Each leg of a floor-standing sandblast cabinet is a 2 mm steel angle with faces 80 mm wide at the bottom and an outside bend radius of 4 mm, and it needs a foot that keeps its edge from cutting into a workshop floor. The foot sits under the leg and carries up to 1,230 N; some customers will bolt the cabinet down, so it must take an M10 floor anchor that a socket can reach between the leg's two upright faces. Annual need: 12,000.

Standing on its bare edge, the leg would press on about 313 mm² of floor, or 1,230 / 313 = 3.9 N/mm². A plate 80 mm square would bring that down to 0.2 N/mm² if it pressed evenly, but 3 mm steel is too thin for that. On a hard floor the load stays near the leg's faces: spread at 45° through the plate, it stands on a strip 2 + 3 = 5 mm wide, about 770 mm², and presses with 1,230 / 770 = 1.6 N/mm². Concrete bears that easily, and the leg's edge no longer touches the floor. The plate's outline ends flush with the leg's two faces. Its corners are rounded to 4 mm, so the outer one follows the leg's bend.

The 11 mm hole passes an M10 anchor. It sits 50 mm from both outer edges, which puts its centre 48 mm from the leg's inner faces and leaves room for a socket. It also leaves 24.5 mm of steel to the free edges.

The plate is 3 mm DC01. At 12,000 a year a small compound die pays: it cuts outline and hole in one stroke. The plate is flat and symmetrical about its diagonal, so it fits every leg. It is powder coated together with the leg after welding.

The part in build123d (millimetres):

```python
"""Foot plate."""

from math import radians, sin, tan
from build123d import *

LEG_SHEET = 2
LEG_FOOT = 80
FOOT_PLATE = 3


def sind(angle):
    return sin(radians(angle))


def tand(angle):
    return tan(radians(angle))


def spot(place, x=0, y=0, z=0):
    """A point of a placed piece, in the product."""
    return (place * Pos(x, y, z)).position


def way(place, x=0, y=0, z=1):
    """A direction of a placed piece, in the product."""
    return spot(place, x, y, z) - spot(place)


def contour(corners):
    """A closed wire through corners (x, y) or (x, y, radius)."""
    points, runs = [Vector(c[0], c[1]) for c in corners], []
    for k, (corner, point) in enumerate(zip(corners, points)):
        back, on = (points[k - 1] - point).normalized(), (points[(k + 1) % len(points)] - point).normalized()
        radius, half = corner[2] if len(corner) > 2 else 0, back.get_angle(on) / 2
        crown = point + (back + on).normalized() * (radius / sind(half) - radius) if radius else None
        runs.append((point + back * (radius / tand(half)), crown, point + on * (radius / tand(half))))
    edges = []
    for k, (start, crown, end) in enumerate(runs):
        if (start - runs[k - 1][2]).length > 1e-5:
            edges.append(Edge.make_line(runs[k - 1][2], start))
        if crown is not None:
            edges.append(Edge.make_three_point_arc(start, crown, end))
    return Wire(edges)


def oblong(width, height, radius=0, at=(0, 0)):
    return [(at[0] + a * width / 2, at[1] + b * height / 2, *([radius] if radius else [])) for a, b in ((-1, -1), (1, -1), (1, 1), (-1, 1))]


def pad(corners, start, end, at=Location(), mode=Mode.ADD, taper=0):
    """Extrudes an outline between two heights."""
    with BuildSketch(Plane(at).offset(start)) as sketch:
        add(Face(contour(corners)))
    return extrude(sketch.sketch, amount=abs(end - start), dir=way(at) * (end - start), taper=taper, mode=mode)


def boss(diameter, start, end, *places, mode=Mode.ADD):
    with Locations(*[place * Pos(0, 0, (start + end) / 2) for place in places or [Location()]]):
        Cylinder(diameter / 2, abs(end - start), mode=mode)


def bore(diameter, start, end, *places):
    boss(diameter, start, end, *places, mode=Mode.SUBTRACT)


with BuildPart() as foot:
    pad(oblong(LEG_FOOT, LEG_FOOT, 2 * LEG_SHEET, (LEG_FOOT / 2, LEG_FOOT / 2)), 0, FOOT_PLATE)
    bore(11, 0, FOOT_PLATE, Pos(50, 50))  # for an M10 floor anchor

result = foot.part
```
